Each hinge of this jig turns on two coaxial screws put in from outside. Design the screw. Datum: the seat under its head.

From there inward it passes a spring washer (1.25 when set, 0.8 flat), a moving ear 4 thick, a second such washer, a fixed lug 4 thick, a third washer, and a silver-plated M3 all-metal lock nut 3.7 long. Holes in ear and lug are 3.1; the washers are 3.1 by 5.7. The opposite screw comes to meet it, so the tip must stay short of 17.9. The ear must turn on a smooth surface, and the nut must be able to draw the washers flat. The screw is held from outside while the nut is set. The next hinge's screw lies in the same plane, at 60° to this one: their axes cross 7.2 out from the datum, and each must slide in past the other's head.

A knock can put 195 N across it between ear and lug. It runs dry against 304 stainless, in vacuum, with no grease. We use 240 yearly.

The middle of the ear lies 3.25 from the lug's face, so 195 N makes about 630 N mm on a 3 mm shank, or 240 MPa. 304 yields near 215, so I use 17-4PH bar, aged to H1150, which yields near 725. It also avoids running 304 on 304 without grease.

With the washers set, the nut ends at 15.45. A length of 16.3 fills it and stays 1.6 short of the centre. Only the last 6 mm is threaded. The thread starts at 10.3, well beyond the ear, and the nut can still flatten all three washers, a stack of 10.4.

It is turned from bar. The head is 4.6 across and 3.3 high, and a slot 0.8 wide and 1 deep is sawn across it for a screwdriver. It slides in past the next hinge's head with about 0.1 to spare. Raise the next petal first: lying flat, its bracket is in the way of a straight screwdriver.

The part in OpenSCAD (millimetres):

```openscad
// Pivot screw. Threaded M3 at the tip only, so that the ear turns on a plain shank.

$fn = 96;

M3 = 3;
EDGE = 0.4;
PIVOT_L = 16.3;
PIVOT_HEAD_D = 4.6;
PIVOT_HEAD_H = 3.3;
SLOT_W = 0.8;
SLOT_DEPTH = 1;
eps = 0.01;

module screw() {
    difference() {
        rotate_extrude()
            polygon([
                [0, -PIVOT_L],
                [M3 / 2 - EDGE, -PIVOT_L],
                [M3 / 2, -PIVOT_L + EDGE],
                [M3 / 2, 0],
                [PIVOT_HEAD_D / 2, 0],
                [PIVOT_HEAD_D / 2, PIVOT_HEAD_H - EDGE],
                [PIVOT_HEAD_D / 2 - EDGE, PIVOT_HEAD_H],
                [0, PIVOT_HEAD_H]
            ]);
        translate([-PIVOT_HEAD_D / 2 - eps, -SLOT_W / 2, PIVOT_HEAD_H - SLOT_DEPTH])
            cube([PIVOT_HEAD_D + 2 * eps, SLOT_W, SLOT_DEPTH + eps]);
    }
}

screw();
```
